- The first bone of a robot finger; a small linear servo swings it to press keys.
- Datum: the knuckle pivot, in mm.
- Knuckle and fingertip both have forks with an 8 gap, 14 wide outside, and 4 mm pins pressed in. The fingertip's pin is 49 forward and 8 below the datum. The knuckle's fork reaches 5.5 forward of its pin, the fingertip's 5 behind its own.
- The servo's clevis has a 2 mm pin, 11 behind and 12 below, which moves only fore and aft. Its gap is 3.8 wide and ends 6 behind the pin.
- A second link pivots 13 below the knuckle on an eye of 4.2 radius.
- Swing: 8° up, 10° down.
- Servo force 15 N; a key needs 0.6 N. It is visible to visitors.
- 20 a year.

A curved, tapering shape in small numbers suits resin printing, which also gives a smooth visible surface. The pivot holes are reamed to 4.03 mm, since printed holes are not round enough to run on pins.

The eyes are 7.4 mm wide, with 0.3 mm free on each side in the forks. Between them the body swells to 13 mm and tapers to 10 toward the tip, like a finger.

The servo's pin moves in a straight line while the link swings, so a plain hole would jam. A forked tail, 3.2 mm thick, has a slot 2.1 mm wide that lets the pin slide. The slot is open below and ends in a full round, about 0.6 mm past the pin's highest place. At the root the rear prong is 4 mm thick and the front one 3.75 mm. On the front one, 15 N x 4.1 mm on a modulus of 7.5 mm³ gives 8 MPa. The tail's front face slopes back to clear the second link's eye.

The part in CadQuery (millimetres):

```python
"""Upper link. Its forked tail takes the servo's pin, in a slot that ends in a full round just past the pin's travel."""

import cadquery as cq

PIN_C = (-49, -8)
PIN_DRIVE = (11, -12)
FINGER_W = 14
TONGUE_W = 7.4
PIN_DIA = 4
EYE_R = 4.2
DRIVE_SLOT = 2.1
TAIL_FACES, TAIL_END, TAIL_SLOT_UP = (5, 3, 6), 4, 2  # from the servo's pin: the tail's rear, its front at tip and root; its end; the slot's round
TAIL_W, TAIL_BLEND = 3.2, 4
PIN_PLAY = 0.03


def side_view(points, width):
    """Extrudes a shape drawn in y and z to a width."""
    return cq.Workplane("YZ").polyline(points).close().extrude(width / 2, both=True)


(y, z), (rear, tip, root) = PIN_DRIVE, TAIL_FACES

eyes = cq.Workplane("YZ").pushPoints([(0, 0), PIN_C]).circle(EYE_R).extrude(TONGUE_W / 2, both=True)
web = side_view([(0, 4), (PIN_C[0], PIN_C[1] + 4), (PIN_C[0], PIN_C[1] - 2), (0, -4)], TONGUE_W)

near_end = cq.Sketch().rect(FINGER_W - 1, 10).vertices().fillet(2)
far_end = cq.Sketch().rect(FINGER_W - 4, 6).vertices().fillet(2)
body = (
    cq.Workplane("XZ")
    .placeSketch(
        near_end.moved(cq.Location(cq.Vector(0, 0.5, 7))),
        far_end.moved(cq.Location(cq.Vector(0, PIN_C[1] + 3, -PIN_C[0] - 9))),
    )
    .loft()
)

link = eyes.union(web).union(body)

for side in (-1, 1):  # the flanks' recesses
    recess = (
        cq.Workplane("YZ", origin=(side * (TONGUE_W / 2 + 0.5), 0, 0))
        .polyline([(-10, 3), (-34, -2.8), (-10, -3)])
        .close()
        .extrude(side * FINGER_W / 2)
    )
    link = link.cut(recess)

tail = (
    side_view(
        [(0, 4), (y + rear, 0), (y + rear, z - TAIL_END), (y - tip, z - TAIL_END), (y - root, z / 2), (0, -4)],
        TAIL_W,
    )
    .edges(cq.selectors.NearestToPointSelector((0, y + rear, 0)))
    .fillet(TAIL_BLEND)
    .edges(cq.selectors.NearestToPointSelector((0, y - root, z / 2)))
    .fillet(TAIL_BLEND)
)
slot = (
    cq.Workplane("YZ")
    .center(y, z - TAIL_END)
    .slot2D(2 * (TAIL_END + TAIL_SLOT_UP) + DRIVE_SLOT, DRIVE_SLOT, 90)
    .extrude(TAIL_W, both=True)
)
pin_holes = (
    cq.Workplane("YZ")
    .pushPoints([(0, 0), PIN_C])
    .circle((PIN_DIA + PIN_PLAY) / 2)
    .extrude(FINGER_W / 2, both=True)
)

result = link.union(tail).cut(slot).cut(pin_holes)
```
